Inside a spring balancer, a rod pulls this part down a tube and squeezes three nested springs. It passes their force to the rod.

- Rod: 38.1 mm in diameter, with an M20 thread 40 mm deep in its upper end. An M20 × 50 screw with a 30 mm washer holds the part on.
- Springs press up on its underside, level with the rod's end. The outermost is 190 mm outside, the innermost 84 mm inside.
- Tube: 203.2 mm inside, drawn and not machined.
- It carries a bronze guide ring, 12 mm high, 191.1 mm bore and 201.4 mm outside, which must sit against a shoulder on the spring side.
- Load 8.7 to 18.6 kN, repeated with every move of the arm.
- The inner spring must stay centred.
- Quantity: 120 a year.

The force path is short: springs push on the disc, the disc on the washer, and the screw pulls on the rod. The springs' 18.6 kN alone would put 76 MPa on the M20 screw's 245 mm², and 73 MPa under the washer, which bears on 254 mm² between the hole's chamfer, 24 mm across, and its own 30 mm rim. But the screw must clamp harder than the springs push, or the disc works loose. Tightened to 300 N m it pulls with about 75 kN: 306 MPa in the screw, and 295 MPa under the washer. C45 carries that without hardening: it bears over 500 MPa under a screw head.

The disc is 16 mm thick. Its lower 4 mm is 200.2 mm across, the shoulder for the guide ring, and stands 1.5 mm clear of the tube when centred. The ring has 0.9 mm of play all round and touches first, which still leaves 0.6 mm at the shoulder. Above it a seat of 191.2 mm takes the ring with a light press.

Below the disc a nose of 78 mm reaches 16 mm down. Outside, it centres the inner spring with 3 mm all round. Inside, a 38.2 mm socket slips over the rod's end, so the piston sits square before the screw is tightened.

Everything is concentric, so it is turned from bar.

The model, in CadQuery:

```python
"""Piston. z = 0 lies on the rod's end and on the springs."""

import cadquery as cq

CLEAR = {3: 3.4, 4: 4.5, 5: 5.5, 6: 6.6, 8: 9, 10: 11, 12: 13.5, 16: 17.5, 20: 22, 24: 26}
LEAD_IN = 1
BARREL_D = 215.9
BARREL_WALL = 6.35
BARREL_ID = BARREL_D - 2 * BARREL_WALL
ROD_D = 38.1
PISTON_T = 16
SPRINGS = [(190, 18, 15, 1000), (148, 15, 18.5, 930), (106, 11, 26, 920)]  # outside, wire, active coils, free length

SPRING_GUIDE = SPRINGS[2][0] - 2 * SPRINGS[2][1] - 6
start = -16

guide = cq.Workplane("XY", origin=(0, 0, start)).circle(SPRING_GUIDE / 2).extrude(-start)
crown = cq.Workplane("XY").circle((BARREL_ID - 12) / 2).extrude(PISTON_T)
rod_socket = cq.Workplane("XY", origin=(0, 0, start)).circle((ROD_D + 0.1) / 2).extrude(-start)
screw_hole = cq.Workplane("XY").circle(CLEAR[20] / 2).extrude(PISTON_T)

blank = (
    cq.Workplane("XY")
    .circle((BARREL_ID - 3) / 2)
    .extrude(4)
    .edges("%CIRCLE")
    .chamfer(LEAD_IN)
    .union(crown)
    .union(guide)
    .cut(rod_socket)
    .cut(screw_hole)
)

# both ends, then the screw hole's mouth in the rod socket
blank = blank.faces("<Z or >Z").edges().chamfer(LEAD_IN)
blank = (
    blank.edges("%CIRCLE")
    .filter(lambda e: abs(e.Center().z) < 0.01 and e.radius() < ROD_D / 2 - 1)
    .chamfer(LEAD_IN)
)

result = blank
```
